We need the front ring of a rotor that spins a cassette of 76.2 mm wafers at up to 3,200 rpm (335 rad/s), wet and warm. The cassette is loaded through it by hand.

Datum: the ring's rear face and the spin axis. Two support rods lie against that face, level with the axis, from 79 to 96 mm out on either side. Each pulls outward with about 600 N. Cassette guides pass through the opening, reaching 68 mm from the axis. Two removable saddles, 6.35 mm thick, sit behind the ring; each has M4 threads 82 and 93 mm above the axis, 12 mm to its side.

The rods above the cassette leave the loaded rotor top-heavy. Take about 6,400 g mm out of the ring's upper half.

The bowl's spray heads stand 141 mm from the axis, and the door's window is 18.5 mm ahead of the datum. One per machine, 150 a year.

A flat ring of 6.35 mm 316L, laser-cut, ties the rods' front ends together and can be welded to them and electropolished.

The 150 mm bore clears the guides by 7 mm. The 230 mm outside diameter covers the rods' ends at 96 mm and stays 26 mm from the spray heads. Spinning alone stresses the ring by at most 8,000 x 335² x 0.115² = 12 MPa, before the holes concentrate it.

Balance comes from eight 16 mm holes at 102 mm radius, between 34 and 70 degrees above the horizontal on each side. Each removes 10.2 g. Their heights above the axis add up to 625 mm, so they take out 6,400 g mm and leave 5 mm of metal at the rim.

Four 4.5 mm holes, countersunk from the front, hold the saddles. The heads lie flush where hands pass, and 4.1 mm of plate remains under the countersinks. Both front edges have 1 mm chamfers.

The model, in CadQuery:

```python
"""Lower rotor ring."""

import math
import cadquery as cq


def polar(radius, angle):
    return radius * math.cos(math.radians(angle)), radius * math.sin(math.radians(angle))


def both_sides(*points):
    return [(side * x, y) for x, y in points for side in (-1, 1)]


PLATE6 = 6.35
ROTOR_D = 230
RING_EDGE = 1
LOWER_RING_BORE = 150
LOWER_KEEPER_X = 12
LOWER_RETAINER_SCREWS = both_sides((LOWER_KEEPER_X, 82), (LOWER_KEEPER_X, 93))
LOWER_RING_BALANCE = [(16, 70), (16, 58), (16, 46), (16, 34)]
BALANCE_R = 102


def countersink(body, screw, diameter, points):
    """Seats for ISO 10642 heads."""
    return body.faces(">Z").workplane(origin=(0, 0, 0)).pushPoints(points).cskHole(diameter, 2 * 1.12 * screw, 90)


def balance_holes(body, holes):
    for diameter, angle in holes:
        points = both_sides(polar(BALANCE_R, angle))
        body = body.faces(">Z").workplane(origin=(0, 0, 0)).pushPoints(points).hole(diameter)
    return body


ring = (
    cq.Workplane("XY")
    .circle(ROTOR_D / 2)
    .circle(LOWER_RING_BORE / 2)
    .extrude(PLATE6)
    .faces(">Z")
    .edges()
    .chamfer(RING_EDGE)
)
ring = countersink(ring, 4, 4.5, LOWER_RETAINER_SCREWS)
result = balance_holes(ring, LOWER_RING_BALANCE)
```
